Finished PVC window sashes are slid about on a table whose steel beams must not touch them. This cover lies on one beam, 30 mm wide, in a gap of 780 mm between two neighbouring covers, and its top must be level with theirs, 15 mm above the beam. The beam has 3.3 mm pilot holes in its middle and 320 mm to either side of it. The sash and its hardware weigh up to 600 N, spread over several covers, and the hall may warm by 15 K after fitting. The sash's faces must not be scratched. Eighty are wanted a year.

HDPE is slippery and softer than the sash's surface needs to fear, but it grows by about 0.15 mm per metre and kelvin. Held fast at both ends, a strip of this length would bow.

So it is fixed only in the middle, by one countersunk screw. Over the outer holes a T-slot in its underside rides on shoulder screws, which hold it down and let it slide. The slot's neck is 5.4 mm wide and the room above it 10 x 4 mm.

The strip is 778 mm long, which leaves 1 mm at each end. Half its length grows 389 × 0.00015 = 0.058 mm a kelvin, so that is enough for 17 K.

Slot and crown run the whole length, so the section is extruded, then sawn, drilled and countersunk. The top edges have an 11 mm radius, over which a sash's lip slides without catching.

The middle screw must not scratch the sash. The head of a 4.2 mm countersunk tapping screw, which suits the pilot hole, has a cone of up to 9.4 mm. In a countersink for an M4 screw, 8.96 mm wide, it would stand up to (9.4 − 8.96) / 2 = 0.22 mm proud. The countersink is therefore 11.4 mm wide, so that the head lies (11.4 − 9.4) / 2 = 1 mm under the top.

CAD program (build123d, mm):

```python
"""Cross strip."""

import math
from collections import namedtuple
from build123d import *

RIGHT, BACK, UP = Vector(1, 0, 0), Vector(0, 1, 0), Vector(0, 0, 1)


class Span(namedtuple("Span", "lo hi")):
    mid = property(lambda self: (self.lo + self.hi) / 2)
    size = property(lambda self: self.hi - self.lo)


def row(count, pitch, middle=0):
    return [middle + (k - (count - 1) / 2) * pitch for k in range(count)]


CLEAR = {3: 3.4, 4: 4.5, 5: 5.5, 6: 6.6, 8: 9, 10: 11, 12: 13.5, 16: 17.5}
TAPPER_HEAD, HEAD_DEEP = 9.4, 1  # the widest cone of a 4.2 tapping screw's head, and how far it lies under the top
DRILL_POINT = 118
TABLE_DEPTH = 1110
BEAM_W = 30
STRIP_H = 15
STRIP_R = 11
ROW_Y = row(5, (TABLE_DEPTH - BEAM_W) / 4, TABLE_DEPTH / 2)
CROSS_RUN = Span(ROW_Y[1] + BEAM_W / 2, TABLE_DEPTH - BEAM_W)
STRIP_NECK, STRIP_ROOM, STRIP_GROWTH = (5.4, 2), (10, 4), 0.003  # width and height of the T-slot under a strip; its growth in 20 K


def at(point, way=UP, side=None):
    """A place whose z points along way, and whose x along side."""
    side = side or (BACK if abs(way.X) > 0.9 else RIGHT)
    return Location(Plane(origin=point, x_dir=side, z_dir=way))


def outline(*corners):
    """A face through corners (u, v) or (u, v, radius)."""
    points, ends = [Vector(*c[:2]) for c in corners], []
    for k, corner in enumerate(corners):
        here, radius = points[k], corner[2] if len(corner) > 2 else 0
        back, on = (points[k - 1] - here).normalized(), (points[(k + 1) % len(points)] - here).normalized()
        half = math.radians(back.get_angle(on)) / 2
        if radius:
            reach = radius / math.tan(half)
            ends.append((here + back * reach, here + (back + on).normalized() * (radius / math.sin(half) - radius), here + on * reach))
        else:
            ends.append((here,))
    edges = []
    for k, end in enumerate(ends):
        if (end[0] - ends[k - 1][-1]).length > 1e-6:
            edges.append(Edge.make_line(ends[k - 1][-1], end[0]))
        if len(end) == 3:
            edges.append(Edge.make_three_point_arc(*end))
    face = Face(Wire(edges))
    return face if face.normal_at().Z > 0 else -face


def turned(*profile):
    """A solid of revolution about z through (radius, z) or (radius, z, fillet)."""
    return Solid.revolve(Plane.XZ * outline(*profile), 360, Axis.Z)


def tip(d):
    return d / 2 / math.tan(math.radians(DRILL_POINT / 2))


def drill(points, way, d, depth=500, sink=0):
    """Drilled holes in a face that looks along way, countersunk to the diameter sink."""
    mouth = [(sink / 2, 0), (d / 2, (d - sink) / 2)] if sink else [(d / 2, 0)]
    cutter = turned((0, 0), *mouth, (d / 2, -depth), (0, -depth - tip(d)))
    add([at(point, way) * cutter for point in points], mode=Mode.SUBTRACT)


run = CROSS_RUN

(neck, lip), (room, high) = STRIP_NECK, STRIP_ROOM
half = [(room / 2, lip + high), (room / 2, lip), (neck / 2, lip), (neck / 2, 0), (BEAM_W / 2, 0), (BEAM_W / 2, STRIP_H, STRIP_R)]
with BuildPart() as strip:
    with BuildSketch(Plane.YZ):
        add(outline(*half, *[(-u, *rest) for u, *rest in half[::-1]]))
    extrude(amount=run.size / 2 - round(STRIP_GROWTH * run.size / 2), both=True)
    drill([UP * STRIP_H], UP, CLEAR[4], sink=TAPPER_HEAD + 2 * HEAD_DEEP)

result = strip.part
```
